A quadcopter's cell goes in through a belly hatch, and the part that closes it also carries the camera. From the body's middle at its seam, nose toward −y, the belly's outer face is at z −20 and its wall is 0.9 mm thick. The hatch is 23.6 mm wide, from y −28.45 to 28.85. Seats for 3 mm hinge pins lie at y −25.6, z −17.4, out to x ±16.2. They are open at the top until the cell's bay closes them, and leave the pins 0.3 mm of play toward the nose. Stop ribs at x ±12.4 to 13.8 have their front faces at y −23.7 and rise to z −12.4; they should end the swing just past a right angle. The 11 g cell, 20 mm wide, lies above z −17.4, from y −19.5 to 20.5. The camera's mount has two 3.6 mm bosses at x ±6, y 6, which end at z −23.6, for 1.7 mm screws driven from inside; mount and camera weigh 13 g. A thumb must open it, a hard landing must not. 100,000 are needed a year.

The door is a 1.2 mm ABS plate with side flanges that are 6 mm high near the hinge and taper to the rear, because the camera's mass bends it in a hard landing. Hinge pins are moulded on, so there is no separate rod. Two horns beside them meet the stop ribs at 95°.

The catch is a strip 1.4 mm thick and 11 mm wide that rises 12 mm, turns over and comes down to the hatch's rear edge. This long path lets it bend within a small space. Its hook reaches 1.2 mm over the belly wall, or 0.9 mm once the thumb has pushed the door forward by the hinge's play. The hook's face nearly follows the arc on which it swings, so a load on the door does not push it open; a thumb tab does. I estimate 4 N, to be tested.

Two cups, 4.1 mm deep, take the mount's bosses. The screw heads sink into them and stay clear of the cell. The mould needs no slide: the cavity reaches into the catch from below.

The model, in build123d:

```python
"""Battery door. A shallow tray, hinged at the front, with two cups for the camera's bracket under it"""

import math
from build123d import *

WALL = 0.9
DRAFT = 0.6
BELLY = -20
CLEAR = 1.9
BOSS = 3.6
WELL = 3.7
POST_D = 5.7
POST_FLOOR = 1.2
HATCH_W = 23.6
HATCH_REAR = 28.85
DOOR_T = 1.2
DOOR_PLAY = 0.2
HINGE_Y = -25.6
HINGE_R = 2.6
HINGE_PIN = 3
HINGE_REACH = 16
HINGE_Z = BELLY + HINGE_R
HORN_FROM, HORN_TO, HORN_L, HORN_ROUND = 8.6, 13.8, 5.1, 0.5      # two horns on the hinge end the door's swing
FLANGE_T, FLANGE_H, FLANGE_END_H, FLANGE_END = 1, 6, 0.7, 28
CATCH_W = 11
CATCH_Y = 23.7
CATCH_TOP = -8
CATCH_T = 1.4
CATCH_HOOK = 1.2
CATCH_TAB = 1.2
CATCH_FACE = 22
CAMERA_AT = (0, 6, 30)      # only y is used here; this height counts from the floor under the skids
FOOT_SCREWS = (-6, 6)
CUP_H, CUP_SPIGOT, CUP_RIB = 4.1, 0.5, 10.6      # the door's cups for the bracket's screws


def slope(degrees):
    return math.tan(math.radians(degrees))


def post(d, root, tip, at=(0, 0), draft=DRAFT):
    """An upright boss or core pin: d across at its tip, wider toward its root by the draft."""
    h, plane = abs(tip - root), Plane((*at, root), x_dir=(0.6, 0.8, 0), z_dir=(0, 0, tip - root))
    return Solid.make_cone(d / 2 + h * slope(draft), d / 2, h, plane) if draft else Solid.make_cylinder(d / 2, h, plane)


def hole(d, z0, z1, at=(0, 0)):
    return post(d, z0, z1, at, draft=0)


def rib(x0, x1, y0, y1, root, tip, draft=0.5):
    """An upright rib or pad: that size at its tip, wider toward its root by the draft."""
    outline = lambda z, e: Wire.make_polygon([(x0 - e, y0 - e, z), (x1 + e, y0 - e, z), (x1 + e, y1 + e, z), (x0 - e, y1 + e, z)])
    return Solid.make_loft([outline(root, abs(tip - root) * slope(draft)), outline(tip, 0)], ruled=True)


def block(x0, x1, y0, y1, z0, z1):
    return Solid.make_box(abs(x1 - x0), abs(y1 - y0), abs(z1 - z0), Plane((min(x0, x1), min(y0, y1), min(z0, z1))))


def rounded_outline(corners):
    """A face through (x, y, radius) corners."""
    with BuildSketch() as s:
        Polygon(*[c[:2] for c in corners], align=None)
        for x, y, r in corners:
            if r:
                fillet(s.vertices().sort_by_distance((x, y, 0))[0], r)
    return s.sketch.face()


def side_rib(x0, x1, corners, root, tip):
    """A drafted rib along y, cut to an outline of (y, z) corners."""
    ys = [y for y, _ in corners]
    outline = Face(Wire.make_polygon([(min(x0, x1) - 1, y, z) for y, z in corners]))
    return rib(*sorted((x0, x1)), min(ys), max(ys), root, tip) & Solid.extrude(outline, (abs(x1 - x0) + 2, 0, 0))


def catch_outline():
    """The door's spring catch, in y and z: up, over and down again to a hook and a thumb tab. The hook's face lies within 6 degrees of the arc on which it swings, so it locks."""
    edge, top, floor, bow = HATCH_REAR, BELLY + DOOR_T, BELLY + WALL, HATCH_REAR - 0.6
    inner, round_ = CATCH_Y + CATCH_T, 0.6
    return [(CATCH_Y, BELLY, 0), (inner, BELLY, 0), (inner + 0.15, CATCH_TOP - CATCH_T, round_), (bow - CATCH_T, CATCH_TOP - CATCH_T, round_), (edge - CATCH_T, BELLY - CATCH_TAB, 0), (edge - 0.05, BELLY - CATCH_TAB, 0), (edge, floor, 0),
            (edge + CATCH_HOOK, floor + CATCH_HOOK * slope(CATCH_FACE), 0), (edge + CATCH_HOOK, floor + 0.9, 0), (edge - 0.3, floor + 3.8, 0), (bow, CATCH_TOP, CATCH_T + round_), (CATCH_Y + 0.15, CATCH_TOP, CATCH_T + round_), (CATCH_Y, top, 0)]


def door_wells(more=0):
    """The bracket's screws go in from the door's inner face; their heads lie clear of the cell."""
    return [post(WELL + 2 * more, BELLY + DOOR_T, BELLY - CUP_H + CUP_SPIGOT + POST_FLOOR - more, (x, CAMERA_AT[1])) for x in FOOT_SCREWS]


x, edge, y, top, r = HATCH_W / 2 - DOOR_PLAY, HATCH_REAR - DOOR_PLAY, CAMERA_AT[1], BELLY + DOOR_T, HINGE_PIN / 2
flange = [(HINGE_Y, top), (FLANGE_END, top), (FLANGE_END, top + FLANGE_END_H), (HINGE_Y + 3 * r, top + FLANGE_H), (HINGE_Y + r, top + FLANGE_H), (HINGE_Y - HORN_L + 1.5, HINGE_Z + r), (HINGE_Y - HORN_L + 1.5, HINGE_Z)]
with BuildSketch() as horn:
    add(rounded_outline([(0, r, 0), (-HORN_L, r, HORN_ROUND), (-HORN_L, 0, 0), (-r / 2, 0.1 - r, 0), (0, 0.1 - r, 0)]))
    Circle(r)
with BuildPart() as p:
    with BuildSketch(Plane.XY.offset(BELLY)):
        with Locations((0, HINGE_Y)):
            Rectangle(2 * x, edge - HINGE_Y, align=(Align.CENTER, Align.MIN))
        with Locations((0, CATCH_Y + 0.4)):
            Rectangle(CATCH_W + 2.4, 10, align=(Align.CENTER, Align.MIN), mode=Mode.SUBTRACT)
    extrude(amount=DOOR_T)
    with BuildSketch(Plane.YZ):
        with Locations((HINGE_Y, HINGE_Z)):
            Circle(HINGE_R)
            Rectangle(5, 5, align=(Align.MAX, Align.MAX), mode=Mode.INTERSECT)
            Rectangle(r - 0.5, HINGE_R, align=(Align.MIN, Align.MAX))
    extrude(amount=x, both=True)
    with BuildSketch(*[Plane.YZ.offset(s * (HORN_FROM + HORN_TO) / 2) for s in (-1, 1)]):
        with Locations((HINGE_Y, HINGE_Z)):
            add(horn.sketch)
    extrude(amount=(HORN_TO - HORN_FROM) / 2, both=True)
    add([block(s * HORN_FROM, s * (x - 0.3), HINGE_Y, HINGE_Y + r, top, HINGE_Z) for s in (-1, 1)])
    add([side_rib(s * (x - 0.05 - FLANGE_T), s * (x - 0.05), flange, top, top + FLANGE_H) for s in (-1, 1)])
    with Locations(*[Plane.YZ.offset(s * (HORN_TO + HINGE_REACH) / 2) for s in (-1, 1)]):
        with Locations((HINGE_Y, HINGE_Z)):
            Cylinder(r, HINGE_REACH - HORN_TO)
    extrude(Plane.YZ * rounded_outline(catch_outline()), amount=CATCH_W / 2, both=True)
    for at in FOOT_SCREWS:
        add([post(POST_D, BELLY, BELLY - CUP_H, (at, y)), rib(at - 0.5, at + 0.5, y - CUP_RIB / 2, y + CUP_RIB / 2, BELLY, BELLY - CUP_H)])
        add([hole(CLEAR, BELLY - CUP_H, top, (at, y)), hole(BOSS + 0.2, BELLY - CUP_H, BELLY - CUP_H + CUP_SPIGOT, (at, y))], mode=Mode.SUBTRACT)
    add(door_wells(), mode=Mode.SUBTRACT)

result = p.part
```
